This is the upper half of the round abdomen of a furry radio-controlled toy spider, and it covers the motors, the receiver and the wiring; 50,000 are needed a year, and each must survive a 0.8 m fall. Measured from the abdomen's vertical axis and the seam plane, the lower half has a rim 96 mm across with a lip 2 mm high, 92.4 mm across at its top and 92.7 mm at its root, and two screw towers 38.6 mm to the left and right whose tops lie 6 mm above the seam and pass 2.6 x 8 mm tapping screws from below through 2 mm seats. The head's tunnel enters at the front, 49.7 mm wide at the seam, with its roof 6.2 mm up and 12 mm corner radii, and the gearbox, 32.6 mm wide, reaches 38.3 mm up at a point 1.7 mm ahead of the axis.

The gearbox's top corner decides the height. A dome 45 mm high over the 96 mm rim clears the corner's ends by more than 2 mm inside a 1.5 mm wall. I mould it in ABS, which is tough in a fall and takes the glue for a flocked coat.

The dome's widest point lies 1.5 mm below the seam, so the wall already leans inward at the rim and leaves the mould. Inside, the rim slips over the lip with about 0.15 mm a side, which centres the shell without screws that show.

An arch is cut from the front, 0.1 mm larger than the head's tunnel all round. Two 5.4 mm bosses hang from the roof down to the towers. Each is cored 15.8 mm deep, far beyond the 6 mm that the screw bites, so that no thick lump of plastic sinks the visible skin above it.

The part in build123d (millimetres):

```python
"""Abdomen shell. The abdomen's vertical axis stands at x = 0, y = 61, the seam plane lies at z = 34, and the front faces -y."""

import math
from functools import cache
from build123d import *

WALL = 1.5
DRAFT, LEAST_DRAFT = 0.7, 0.55
PLAY = 0.2
BELLY = 4
LEAN = 1.5  # the dome's equator lies this far below the seam, for draft
HEAD_SEAM = 19
ABDOMEN_Y = 61
ABDOMEN_R = 48
ABDOMEN_SEAM = 34
ABDOMEN_TOP = 79
WAIST_HALF, WAIST_TOP, WAIST_CORNER, WAIST_DRAFT = 26.6, 40.2, 12, 1.5
WAIST_FROM, WAIST_TO = -10, 45
PILOT = 2.1
THREAD = 6
BOSS_D = 5.4


def polar(radius, angle):
    return Vector(radius, 0).rotate(Axis.Z, angle)


ABDOMEN_SCREW = (38.6, ABDOMEN_Y, 40)
UP = (Align.CENTER, Align.CENTER, Align.MIN)


def slope(angle):
    return math.tan(math.radians(angle))


def both(x, *rest):
    return [(x, *rest), (-x, *rest)]


def boss(spots, d, root, tip, mode=Mode.ADD, draft=DRAFT):
    """Round bosses or cores along z, d across at the tip and wider at the root."""
    radii = (d / 2 + abs(tip - root) * slope(draft), d / 2)[:: 1 if tip > root else -1]
    with Locations(*[(*tuple(spot)[:2], min(root, tip)) for spot in spots]):
        Cone(*radii, abs(tip - root), align=UP, mode=mode)


def pilots(spots, mouth, floor):
    """Cored holes for tapping screws: PILOT across at the middle of the thread."""
    boss(spots, PILOT - 2 * (abs(floor - mouth) - THREAD / 2) * slope(LEAST_DRAFT), mouth, floor, Mode.SUBTRACT, LEAST_DRAFT)


def oval(radius, height, middle, start, end):
    """A stretch of an ellipse about the height "middle", between two heights."""
    first, last = (math.asin(min((z - middle) / height, 1)) for z in (start, end))
    angles = [first + (last - first) * k / 8 for k in range(9)]
    return Spline(*[(radius * math.cos(a), middle + height * math.sin(a)) for a in angles],
                  tangents=[(-radius * math.sin(a), height * math.cos(a)) for a in (first, last)])


def meridian(y):
    return Plane((0, y, 0), polar(1, 130), polar(1, 40))


def dome(y, radius, seam, top, under):
    with BuildPart() as body:
        with BuildSketch(meridian(y)):
            with BuildLine():
                flank = oval(radius - under, top - seam + LEAN - under, seam - LEAN, seam - under / 2, top)
                Polyline(flank @ 1, (0, seam - under / 2), flank @ 0)
            make_face()
        revolve(axis=Axis((0, y, 0), (0, 0, 1)))
    return body.part


def waist(under, top, start=WAIST_FROM, end=WAIST_TO):
    """The tunnel from head to abdomen: its roof, or the tray under it."""
    far = WAIST_TOP - under if top else BELLY + under
    seam = HEAD_SEAM + abs(under) / 2 * (-1 if top else 1)
    half, narrow = WAIST_HALF - under, WAIST_HALF - under - abs(far - seam) * slope(WAIST_DRAFT)
    with BuildPart() as body:
        with BuildSketch(Plane.XZ.offset(-start + under)) as section:
            Polygon(*[(-half, seam), (half, seam), (narrow, far), (-narrow, far)][:: 1 if top else -1], align=None)
            if top:
                fillet(section.vertices().group_by(Axis.Y)[-1], WAIST_CORNER - under)
            else:
                chamfer(section.vertices().group_by(Axis.Y)[0], 1.2 - under / 2)
        extrude(amount=end - start + 2 * under, dir=(0, 1, 0))
    return body.part


@cache
def abdomen_body(under=0):
    return dome(ABDOMEN_Y, ABDOMEN_R, ABDOMEN_SEAM, ABDOMEN_TOP, under)


def waist_arch():
    return waist(-PLAY / 2, top=True, start=0, end=WAIST_TO - 10)


def inner_boss(spots, tip, root, within):
    """Screw bosses that hang from the roof of a shell, cored out nearly to the roof."""
    with BuildPart() as bosses:
        boss(spots, BOSS_D, root + 10, tip)
        add(within, mode=Mode.INTERSECT)
        pilots(spots, tip, root)
    return bosses.part


with BuildPart() as shell:
    add(abdomen_body())
    add(abdomen_body(WALL), mode=Mode.SUBTRACT)
    add(waist_arch(), mode=Mode.SUBTRACT)
    add(inner_boss(both(*ABDOMEN_SCREW), ABDOMEN_SCREW[2], ABDOMEN_SCREW[2] + 15.8, abdomen_body(WALL / 2)))

result = shell.part
```
